- Hides the motor and pinion that turn an exoskeleton's forearm; fingers must stay out. Same piece left and right, 40 a year.
- Datum: elbow axis, which runs along z; x down the forearm, z outward from the shoulder's centre, y across. x holds at the drawn length, and goes with the cover when the forearm is set up to 15 mm longer or 25 mm shorter.
- Motor: 32 mm across, axis z 131.5, x 106 to 182. Pinion on the same axis, radius 22.5, to x 206.
- Carriage plate: x 182 to 188, y ±40, to z 154, outer corners R21. M3 threads in its flanks at x 185.5, z 135.
- Runner: M3 threads at y ±29, x 170, z 99. Above its foot, which begins at x 165, it is only y ±18 wide, z 95 to 104. It slides on the forearm link, y ±26, z 87 to 97, whose end stands between x 119 and 159.
- An arc housing of 96 mm radius about z 28 begins at x 182 and must stay free.
- Upper sleeve: 57 mm wide, top z 151, corners R21. It slides into this cover, and its end stands between x 111 and 151.
- A flat guard closes the lower end at x 207.

This cover bridges a slim sleeve and a wide gear carriage, with a bite out of it for the arc. Printing in PA12 gives that shape in one piece without tooling.

Over the motor it is 64 mm wide and its top lies at z 156, with a 2.5 mm wall. Toward the carriage it widens to a collar of 88 mm, which leaves 1.5 mm beside the plate and room over the pinion. The collar runs on to x 213, so that the guard lies inside its rim.

The mouth begins at x 109. With the longest forearm it still overlaps the sleeve by 2 mm. Over its first 10 mm it tapers down to stand 2 mm proud of the sleeve, with a gap of 0.6 mm at the sides and 0.9 mm on top, so there is little for a sleeve or finger to catch on.

From x 181.7 a cylinder of 96.5 mm radius is cut away round the arc. Four M3 screws hold the cover, two in the runner and two in the carriage.

The side toward the patient is open. Plain walls would leave a slot of 11.5 mm on each side of the runner, up to 46 mm long with the longest forearm, and the link's end closes on it when the forearm is shortened. So a bar on each side, at y ±21 to ±25 and z 98 to 104, keeps fingers out: it leaves 3 mm to the runner and 4.5 mm to the cover's wall. It joins the wall from x 152 to 163.5, beyond the sleeve's end, and runs forward inside the sleeve to x 119, 1 mm from the sleeve's side and 1 mm over the link. A lug on the runner reaches y 20.3 there, and the bar's rounded tip clears it by 0.9 mm. The cover lifts off with the forearm at its longest, when the sleeve is clear of the bars, and with the motor's cable pushed in between them. Under the bars the link's end still closes to 6 mm from the runner's foot, so the instructions must tell whoever shortens the forearm to keep fingers out of that gap.

The part in CadQuery (millimetres):

```python
"""Forearm cover."""

import cadquery as cq

J6_R = 97
ARC_AT = 182
LIMB_OUT = 28  # the forearm's axis lies this far outside the shoulder centre
WALL = 2.5
FORE_GROOVE = 2
RUNNER_T = 9
RUNNER_FOOT = 165
FOOT_HALF = 29
SLEEVE = (46, 126, 151, 28.5, 21)  # from, to, height, half width, corner
FORE_COVER, FORE_LIP = (109, 176, 156, 32, 24), (10, 2, 0.5)  # its mouth tapers to the sleeve: over this length, to stand so far proud of it, with this gap a wall's thickness ahead of the mouth's edge
FINGER_BAR = (119, 152, 21, 25, 98, 104)  # beside the runner: its tip, where it joins the wall, inner and outer side, low, high
COLLAR = (175, 213, 168, 44, 34)
ARC_OUT = 96
ARC_TOP = 6
CARRIAGE_HALF = 40
CLEAR = {2: 2.4, 2.5: 2.9, 3: 3.4, 4: 4.5, 5: 5.5, 6: 6.6, 8: 9, 10: 11}
COVER_SEAT = 1.5


def arch(x, low, high, half, corner):
    """The section of a limb's cover at x: open toward the patient, round-shouldered outside."""
    return (
        cq.Workplane("YZ", origin=(x, 0, 0))
        .moveTo(-half, low)
        .lineTo(half, low)
        .lineTo(half, high - corner)
        .tangentArcPoint((half - corner, high), relative=False)
        .lineTo(corner - half, high)
        .tangentArcPoint((-half, high - corner), relative=False)
        .close()
        .val()
    )


def peg(place, d, start, end):
    """A cylinder along the normal of a place, between two heights over it."""
    return cq.Workplane(place).workplane(offset=start).circle(d / 2).extrude(end - start)


def cover_screws(cover, places, skin, reach=16):
    """Bosses from the skin down to what the cover is screwed to, counterbored for M3 button heads."""
    for place in places:
        cover = cover.union(skin.intersect(peg(place, 9, 0, reach)))
    for place in places:
        cover = cover.cut(peg(place, 6.2, COVER_SEAT, COVER_SEAT + reach))
        cover = cover.cut(peg(place, CLEAR[3], -1, COVER_SEAT))
    return cover


def edge_screws(x, half, z):
    return [cq.Plane(origin=(x, j * half, z), xDir=(1, 0, 0), normal=(0, j, 0)) for j in (-1, 1)]


RUNNER_IN = J6_R - FORE_GROOVE
RUNNER_OUT = RUNNER_IN + RUNNER_T


def runner_cover_screws():
    return edge_screws(RUNNER_FOOT + 5, FOOT_HALF, RUNNER_OUT - 5)


def carriage_screws():
    return edge_screws(ARC_AT + ARC_TOP / 2 + 0.5, CARRIAGE_HALF, LIMB_OUT + 107)


def forearm_body(inset):
    start, end, high, half, corner = FORE_COVER
    top, bottom, *wide = COLLAR
    low, (taper, proud, gap) = J6_R - 4 - inset, FORE_LIP
    mouth = arch(start - inset, low, *[size + (gap if inset else proud) for size in SLEEVE[2:]])
    limb = [mouth, *[arch(x, low, high - inset, half - inset, corner - inset) for x in (start + taper, end + inset)]]
    narrow = arch(top - 4 + inset, low, high - inset - 1, half - inset - 1, corner - inset)
    collar = [narrow, *[arch(x, low, *[size - inset for size in wide]) for x in (top + 3 + inset, bottom + inset)]]
    return cq.Workplane(obj=cq.Solid.makeLoft(limb, True)).union(
        cq.Workplane(obj=cq.Solid.makeLoft(collar, True))
    )


def finger_bars():
    """They join the wall beyond the sleeve's end, and run forward inside the sleeve."""
    tip, root, inner, outer, low, high = FINGER_BAR
    end, wall = RUNNER_FOOT - 1.5, FORE_COVER[3] - WALL / 2
    plan = [(tip, inner), (tip, outer), (root, outer), (root, wall), (end, wall), (end, inner)]
    return (
        cq.Workplane("XY", origin=(0, 0, low))
        .polyline(plan)
        .close()
        .extrude(high - low)
        .edges("|Z")
        .filter(lambda e: e.Center().y < wall - 1)
        .fillet(1)
    )


def make_forearm_cover():
    skin = forearm_body(0)
    bar = finger_bars()
    cover = skin.cut(forearm_body(WALL)).union(bar).union(bar.mirror("XZ"))
    cover = cover_screws(cover, runner_cover_screws() + carriage_screws(), skin, 8)
    # the arc passes through
    arc = cq.Workplane("YZ", origin=(ARC_AT - 0.3, 0, LIMB_OUT)).circle(ARC_OUT + 0.5).extrude(60)
    return cover.cut(arc)


result = make_forearm_cover()
```
